Design the holder that carries a small USB camera in front of and above a robot's nose. Positions in mm: x forward from the robot's middle, y to the left, z up from the floor.

- Camera: 36 wide, 20 long, back at x = 203, underside at z = 156. A 1/4-20 thread in its underside at x = 217 takes a screw 9.5 long, which should enter by 4.5. Its lead, 2.5 thick, leaves the underside at x = 208, with a plug already on.
- Nose: a round-ended recess 45 x 21, 5 deep, centred at x = 181.5, z = 135.5, in a face that leans back by 8 degrees. M3 threads lie behind it at y = ±14, in the ears of a USB socket that nothing else holds.
- A USB plug with a 15 x 8 grip goes into the socket in the middle of the recess and must stay reachable.
- The deck's edge is at x = 179, z = 153.
- Someone may knock the camera down with 50 N.
- Needed: 120 a year. Students take it off and on.

The recess gives a fit that can't turn, so the foot is a round-ended block of 44 x 20 that fills it and stands 8 mm out. Two M3 screws hold it, with their heads sunk in 6.6 mm wells. If they alone held the USB socket too, it would drop back into the nose whenever a student takes the bracket off. So the socket's ears are roughened and glued to the back of the recess with epoxy, threads kept clear, before the first bracket goes on. A 17 x 10 window leaves 1 mm round the plug's grip.

A post 20 wide and 7 thick rises from the foot to a shelf. At 50 N and 32 mm of lever it sees 1.6 N m, about 10 MPa. The shelf is 5 thick, which leaves the camera screw its 4.5 mm of thread. Its rear edge is at x = 180 and clears the nose by 0.64 mm. At x = 179.5 it would clear by only 0.14 mm, less than sintering and paint can hold, and could keep the foot from seating.

The lead's plug would not pass a small hole, so a 3.5 mm slot runs in from the side and the lead is laid in. That leaves 8.25 mm of the neck's width, the weakest place: 50 N x 9 mm gives about 13 MPa in bending. The strip that is left lies 5.9 mm to one side of the load, and this twist adds 6 MPa of shear. Together they come to about 17 MPa, which PA12 bears well. All this prints as one sintered piece, then painted black.

The model, in CadQuery:

```python
"""Camera bracket."""

import math
import cadquery as cq

NOSE = 184
DECK = 153
GAP = 0.5
SLOT_HIGH = 118
RAKE = 8
LEAN = math.tan(math.radians(RAKE))
NOSE_Z = (SLOT_HIGH + DECK) / 2
NOSE_FACE = cq.Plane((NOSE - LEAN * (NOSE_Z - SLOT_HIGH), 0, NOSE_Z), (0, 1, 0), (1, 0, LEAN))
PORT_W, PORT_H, PORT_DEEP, USB_EARS = 45, 21, 5, 14
CAMERA_X = 203
CAMERA_Z = 168
CAMERA_H = 24
CAMERA_SCREW_X, CAMERA_LEAD_X, LEAD_SLOT_W = CAMERA_X + 14, CAMERA_X + 5, 3.5
SHELF_X, SHELF_W, SHELF_L, SHELF_T, NECK_W = NOSE + 7.5, 42, 23, 5, 20  # the shelf's rear edge clears the nose by 0.64
TRIPOD_D = 6.35
CLEAR = {2: 2.4, 2.2: 2.4, 2.9: 3.3, 3: 3.4, 4: 4.5, 5: 5.5}


def pad(w, h, r):
    """A rectangle with round corners."""
    return cq.Sketch().rect(w, h).vertices().fillet(r)


def level(x, y=0):
    return cq.Workplane("XY", origin=(x, y, top))


def port(offset=0):
    return cq.Workplane(NOSE_FACE).workplane(offset=offset)


top = CAMERA_Z - CAMERA_H / 2
ears = [(-USB_EARS, 0), (USB_EARS, 0)]

shelf = level(SHELF_X).slot2D(SHELF_W, SHELF_L, 90).extrude(-SHELF_T)
tongue = level(CAMERA_X + 6).placeSketch(pad(30, NECK_W, 6)).extrude(-SHELF_T)
neck = level(NOSE + 1).placeSketch(pad(7, NECK_W, 2)).extrude(NOSE_Z + 8 - top)
plug = port(-PORT_DEEP).slot2D(PORT_W - 2 * GAP, PORT_H - 2 * GAP).extrude(PORT_DEEP + 8)

usb = port(-PORT_DEEP).placeSketch(pad(17, 10, 1)).extrude(PORT_DEEP + 8)
ear_holes = port(-PORT_DEEP).pushPoints(ears).circle(CLEAR[3] / 2).extrude(PORT_DEEP)
ear_heads = port().pushPoints(ears).circle(6.6 / 2).extrude(8)
tripod_hole = level(CAMERA_SCREW_X).circle((TRIPOD_D + 0.45) / 2).extrude(-SHELF_T)
# the camera's lead is laid in from the side
lead_slot = level(CAMERA_LEAD_X, NECK_W / 2).slot2D(NECK_W + LEAD_SLOT_W, LEAD_SLOT_W, 90).extrude(-SHELF_T)

result = (
    shelf.union(tongue)
    .union(neck)
    .union(plug)
    .cut(usb)
    .cut(ear_holes)
    .cut(ear_heads)
    .cut(tripod_hole)
    .cut(lead_slot)
)
```
